The rear of a prosthetic hand's motor needs a cover that a fitter can pull off by hand and that won't cut the glove stretched over it. It goes on a round aluminium seat, 27 mm in diameter and 5 mm high, which rises from a flat flange. Measured from that flange, the motor's solder tags reach 8.8 mm. Its two-core lead, 2.4 mm wide and 1.2 mm thick, leaves radially at 8.1 mm, at 68° clockwise from the flange's x axis. The cover may be at most 12 mm high and 32 mm across. The mould must open in a straight line, without sliding cores. Yearly need: 800.

No screw or catch is needed if the cap itself is elastic. It is moulded in TPE with a 26.4 mm bore, so the 27 mm seat spreads it by 0.6 mm and friction should hold it.

It is 10.5 mm high with a 1.3 mm top, which leaves 0.4 mm over the solder tags. At the flange it is 29.6 mm across and its wall is 1.6 mm. The outside has 1° of draft, and a 1.5 mm radius round the top spares the glove.

The lead's way out would normally be a side hole, which needs a sliding core. Here it is a slot in the wall, from the lower rim up to the underside of the top at 9.2 mm, which leaves 0.5 mm over the lead. It is 4.2 mm wide at the rim and 3.2 mm at its top. With these 3° on each side, the core that forms it can shut on the cavity and part from it in a straight line.

A notch cut down 3.5 mm from the top edge parts as easily, but leaves 7 mm of closed wall under the lead, which is soldered to the tags and runs on into the hand. Such a cap can't be pushed on past the lead, and a fitter who pulls it off takes the lead along after 0.5 mm and strains the solder joints. The slot passes the lead both ways. The slot also cuts the ring that grips the seat, so the hold must be tried on the first mouldings. If it is too weak, the core can be ground smaller for a tighter bore. The top also has a 19 mm dish, 0.2 mm deep, which leaves 1.1 mm of wall there.

The part in OpenSCAD (millimetres):

```openscad
// Drive cap.

$fn = 96;
eps = 0.01;

LEAD = 0.3;
// degrees: on mouldings, and where one half of a mould shuts on the other
DRAFT = 1;
SHUT_OFF = 3;
CAP_SEAT = 27;
CAP_D = 29.6;
CAP_H = 10.5;
CAP_DISH = 19;
LEAD_ANGLE = -68;

CAP_BORE = CAP_SEAT - 0.6;
CAP_WALL = 1.3;
CAP_SLOT = [6, 4.2];  // the slot is open at the rim, so the cap passes the motor's lead
CAP_FILLET = 1.5;
DISH_DEPTH = 0.2;

// A drafted disc with its top edge rounded.
module body(d, h, r) {
    z = h - r;
    x = d / 2 - z * tan(DRAFT) - r / cos(DRAFT);
    steps = 24;
    rotate_extrude()
        polygon([
            [0, 0],
            [d / 2, 0],
            for (i = [0:steps])
                let (a = DRAFT + (90 - DRAFT) * i / steps)
                [x + r * cos(a), z + r * sin(a)],
            [0, h]
        ]);
}

// A hole from low to high with a lead-in at its lower mouth.
module bore(d, low, high, below = LEAD) {
    rotate_extrude()
        polygon([
            [0, low - eps],
            [d / 2 + below + eps, low - eps],
            [d / 2, low + below],
            [d / 2, high],
            [0, high]
        ]);
}

// A rectangular pocket up from z = 0 that narrows by the taper on every side.
module tapered_slot(size, h, taper) {
    bottom = [for (s = size) s + 2 * eps * tan(taper)];
    top = [for (s = size) s - 2 * h * tan(taper)];
    translate([0, 0, -eps])
        linear_extrude(height = h + eps, scale = [top[0] / bottom[0], top[1] / bottom[1]])
            square(bottom, center = true);
}

difference() {
    body(CAP_D, CAP_H, CAP_FILLET);

    bore(CAP_BORE, 0, CAP_H - CAP_WALL);

    translate([0, 0, CAP_H - DISH_DEPTH])
        cylinder(h = DISH_DEPTH + eps, r1 = CAP_DISH / 2 - 1, r2 = CAP_DISH / 2 + eps / DISH_DEPTH);

    rotate([0, 0, LEAD_ANGLE])
        translate([CAP_D / 2, 0, 0])
            tapered_slot(CAP_SLOT, CAP_H - CAP_WALL, SHUT_OFF);
}
```
